Along the back of a cutting table's aluminium beam, a toothed track must let a carriage drive itself over 1564 mm of travel; 60 a year are needed. It rests on a shelf 14 mm deep and 12 mm thick, its back against the beam, and meshes with a sprung, hardened 20-tooth pinion of module 1.5 and 20° pressure angle, 22 mm wide, whose axis is 33.5 mm from the beam's back. The tooth force peaks at 360 N, in damp air with some garnet dust.

The pinion's pitch radius is 15 mm, so the pitch line must lie 18.5 mm from the beam. With module 1.5 the tips come at 20 mm, which suits bright 20 mm square bar in C45.

There are 340 teeth over 1602 mm, leaving 19 mm beyond the pinion's axis at each end of travel. Across a 20 mm face, 360 N gives less than 40 MPa at the tooth root. The bar can therefore stay soft, which keeps it straight and true to pitch; the price is faster wear than a hardened rack. Bare C45 also rusts in damp air, and a plating would wear off the flanks, so the rack is protected by grease and oil. Its back and underside can't be reached once it is on the beam, so they are thinly greased as it is fitted; the grease is kept out of the screw holes, because the screws take thread locker. The teeth and the other open faces are oiled at the same time, and every week in service they are wiped clean of garnet and thinly oiled again. This upkeep goes into the table's service instructions: left dry, the rack rusts. Each tooth is 0.05 mm thin, and the pinion's spring closes the gap.

Thirteen cross holes at 125 mm pitch take M5 screws down into the shelf. They are 6.2 mm wide to absorb drift along the row, and sit 8 mm from the back, leaving 5.5 mm of steel under the tooth roots.

The model, in build123d:

```python
"""X rack, lying along x: the back that goes against the beam is on z = 0, the teeth point up, and the screws run along y.
Bare C45: greased where it lies against the beam, and oiled weekly on its open faces."""

import math
from build123d import *

MODULE = 1.5
BACKLASH = 0.05
TOOTH_PITCH = math.pi * MODULE
RACK = 20
RACK_HOLE = 8
RACK_PITCH = 125
X_RACK_TEETH = 340
LONG_ROW_HOLE = 6.2  # for M5: takes up the drift of a row of holes 1.5 m long
Y = Vector(0, 1, 0)


def row(pitch, count):
    return [(k - (count - 1) / 2) * pitch for k in range(count)]


def rack_holes(teeth):
    return row(RACK_PITCH, math.ceil(teeth * TOOTH_PITCH / RACK_PITCH - 0.1))


teeth = X_RACK_TEETH

slope, line, half = math.tan(math.radians(20)), RACK - MODULE, teeth * TOOTH_PITCH / 2
gap = [(-1, 1), (-1, -1.25), (1, -1.25), (1, 1)]
flanks = [(x + s * (TOOTH_PITCH / 4 + BACKLASH / 2 + slope * h * MODULE), line + h * MODULE) for x in row(TOOTH_PITCH, teeth) for s, h in gap]
edge = Wire.make_polygon([(half, RACK), (half, 0), (-half, 0), (-half, RACK), *flanks])
side = Face(edge, [Wire.make_circle(LONG_ROW_HOLE / 2, Plane((x, RACK_HOLE, 0))) for x in rack_holes(teeth)])
with BuildPart() as part:
    extrude(Plane.XZ.offset(RACK / 2) * side, RACK, Y, clean=False)

result = part.part
```
